- Front half of a two-piece slide that guides and lifts the upper jaw of a pipe vise. Datum: the pressing face of the feed screw, on its axis; the halves meet in the plane of that axis.
- Screw end: a button 15.5 mm across and 5.5 mm high, then a 12 mm neck. It turns inside the slide.
- Jaw: 24 mm wide, reaching 14 mm into this half, its back at the datum. Its end has a recess 7 mm across and 3 mm deep, centred 7.7 mm down.
- Frame: ribs 17 mm thick, with faces at ±35.5 mm; beside the ribs there is room to ±39 mm.
- Rear half: two M5 screws at (±23, -3) reach 8 mm past the joint.
- Load: the jaw's weight and rubbing only. Clamping force must bypass the slide.
- 5,000 a year; oil and swarf.

Since the screw presses on the jaw directly, the slide only steers and lifts. Cast iron EN-GJL-250 is enough, sand cast and painted.

Everything that works is milled from the flat joint side. A 24.6 mm pocket holds the jaw loosely and runs on 6 mm above the datum as the button's chamber. Above it a 12.7 mm bore clears the neck, and its edge is what the button lifts.

In the pocket's floor a 5 mm nub stands 2.5 mm high, 7 mm down. It enters the jaw's recess and lifts the jaw. When the pipe pushes the jaw up against the screw, the slide hangs on the button and the nub is clear all round, so no clamping force reaches it.

End steps wrap half of each rib with 0.3 mm of play and stop the slide turning. The M5 threads are blind, 10 mm deep, so the curved front face stays closed.

The part in FreeCAD (millimetres):

```python
"""Slide front."""

from math import radians, sqrt, tan

import FreeCAD as App
import Part
from FreeCAD import Vector

M5 = 5
M5_DRILL = 4.2
M5_TAP_DEPTH = 10
M5_DRILL_DEPTH = 12
UPPER_W = 24
UPPER_L = 28
NUB_Y = -7
NUB_D = 5
NUB_H = 2.5
WINDOW_X = 35.5
GUIDE_T = 17
SLIDE_X, SLIDE_T, SLIDE_FACE_R, GUIDE_PLAY = 38, 19.5, 170, 0.3
SLIDE_JOINT, SLIDE_FACE = (15.5, 7, -19, -12.6), (10.3, 4, -18.3, -12)  # top middle, top end, bottom end, bottom middle
POCKET_W, POCKET_TOP, POCKET_DEPTH, POCKET_R, COLLAR_D = UPPER_W + 0.6, 6, UPPER_L / 2 + 0.4, 3.5, 12.7
STEP_X, STEP_DEPTH = WINDOW_X - GUIDE_PLAY, GUIDE_T / 2 + GUIDE_PLAY
STEP_RELIEF = 30  # degrees cut off each step's top, so that the slide stops flat on the frame's top bar
SLIDE_SCREWS = [(-23, -3), (23, -3)]


def rounded_corner(x, end, middle, r, side):
    """Where a right-hand corner's rounding meets the side, its middle, and where it meets the arc.

    side is 1 for the arc along the top, -1 for the one along the bottom.
    """
    bow = middle - end
    arc_r = (x**2 + bow**2) / (2 * bow)
    arc_centre = Vector(0, middle - arc_r, 0)
    reach = arc_r - side * r
    centre = Vector(x - r, arc_centre.y + sqrt(reach**2 - (x - r) ** 2), 0)
    to_arc = (centre - arc_centre) * (side / reach)
    diagonal = Vector(1, 0, 0) + to_arc
    diagonal.normalize()
    return centre + Vector(r, 0, 0), centre + diagonal * r, centre + to_arc * r


def slide_section(x, heights):
    """A cross-section of the slide, with rounded corners."""
    top, top_end, low_end, low = heights
    right_top = rounded_corner(x, top_end, top, 3.2, 1)
    right_low = rounded_corner(x, low_end, low, 3.2, -1)
    left_top = [Vector(-p.x, p.y, 0) for p in right_top]
    left_low = [Vector(-p.x, p.y, 0) for p in right_low]
    curves = [
        Part.Arc(left_top[2], Vector(0, top, 0), right_top[2]),
        Part.Arc(right_top[2], right_top[1], right_top[0]),
        Part.LineSegment(right_top[0], right_low[0]),
        Part.Arc(right_low[0], right_low[1], right_low[2]),
        Part.Arc(right_low[2], Vector(0, low, 0), left_low[2]),
        Part.Arc(left_low[2], left_low[1], left_low[0]),
        Part.LineSegment(left_low[0], left_top[0]),
        Part.Arc(left_top[0], left_top[1], left_top[2]),
    ]
    return Part.Wire([c.toShape() for c in curves])


def slide_casting():
    """Either half of the slide; its joint lies on z = 0."""
    joint = slide_section(SLIDE_X, SLIDE_JOINT)
    face = slide_section(SLIDE_X - 0.7, SLIDE_FACE).translated(Vector(0, 0, SLIDE_T + 0.2))
    # drawn towards -y, the cylinder has its seam at the bottom, clear of the slide's face
    crown = Part.makeCylinder(SLIDE_FACE_R, 60, Vector(0, 30, SLIDE_T - SLIDE_FACE_R), Vector(0, -1, 0))
    casting = Part.makeLoft([joint, face], True, True).common(crown)
    front = max(casting.Faces, key=lambda f: f.CenterOfMass.z)
    return casting.makeFillet(2.2, front.Edges)


def pocket_cut():
    """The room for the upper jaw and the screw's button."""
    pocket = Part.makeBox(POCKET_W, POCKET_TOP + 24, POCKET_DEPTH, Vector(-POCKET_W / 2, -24, 0))
    corners = [e for e in pocket.Edges if e.BoundBox.ZLength > 1 and e.BoundBox.YMin > POCKET_TOP - 0.1]
    return pocket.makeFillet(POCKET_R, corners)


def slide_half():
    nub = Part.makeCylinder(NUB_D / 2, NUB_H, Vector(0, NUB_Y, POCKET_DEPTH - NUB_H))
    collar = Part.makeCylinder(COLLAR_D / 2, 16, Vector(0, 20, 0), Vector(0, -1, 0))
    outline = Part.makePolygon([
        Vector(STEP_X, 0, 0),
        Vector(STEP_X, -25, 0),
        Vector(45, -25, 0),
        Vector(45, 20, 0),
        Vector(STEP_X - 20 * tan(radians(STEP_RELIEF)), 20, 0),
        Vector(STEP_X, 0, 0),
    ])
    step = Part.Face(outline).extrude(Vector(0, 0, STEP_DEPTH))
    other_step = step.mirror(Vector(0, 0, 0), Vector(1, 0, 0))
    return slide_casting().cut(pocket_cut()).fuse(nub).cut(collar).cut(step).cut(other_step)


result = slide_half()
for x, y in SLIDE_SCREWS:
    drill = Part.makeCylinder(M5_DRILL / 2, M5_DRILL_DEPTH, Vector(x, y, 0))
    thread = Part.makeCylinder(M5 / 2, M5_TAP_DEPTH, Vector(x, y, 0))
    result = result.cut(drill).cut(thread)

result = result.removeSplitter()
Part.show(result)
```
